The shoulder straps of a worn frame are fixed at the top to two upright rails. Each needs a seat between strap and rail.

- Rail: 40 mm wide and 14 mm deep, with an M4 thread in the middle of its front face.
- Strap: 25 mm webbing, 2 mm thick. Its back must lie 9 mm in front of the rail, clear of the rail's edges.
- One M4 x 20 screw with a 12 mm washer holds strap and seat together.
- The strap pulls forward and down, and a little sideways, with up to 200 N. The seat must not turn on its one screw.
- It lies near the wearer's neck, so its upright edges must be rounded.
- 80 a year.

With only one screw, the rail itself has to stop the seat from turning. The slider is a shallow channel, 40.6 mm wide inside, that fits over the 40 mm rail. Its two lips reach 6 mm back along the rail's sides.

The front web is 9 mm thick, which sets the strap's distance directly. A 4.5 mm hole goes through it. If the full 200 N bore on that hole, the pressure under the 4 mm screw would be 200 / (4 × 9) = 5.6 MPa, low for nylon.

It is 46 mm wide and 30 mm tall, so the end of the 25 mm webbing has a flat seat, and the four upright edges are rounded to 3 mm.

For 80 a year I print it in PA12. A mould would cost more than the parts.

CAD program (CadQuery, mm):

```python
"""Strap slider."""

import cadquery as cq

CLEAR = {3: 3.4, 4: 4.5, 5: 5.5, 6: 6.6, 8: 9, 12: 12.5}
RAIL_W = 40

slider = (
    cq.Workplane("XY")
    .box(15, 46, 30)
    .edges("|Z")
    .fillet(3)
    .translate((-1.5, 0, 0))
)
slider = slider.cut(cq.Workplane("XY").box(10, RAIL_W + 0.6, 30).translate((5, 0, 0)))
slider = slider.faces("<X").workplane(origin=(-9, 0, 0)).hole(CLEAR[4])

result = slider
```
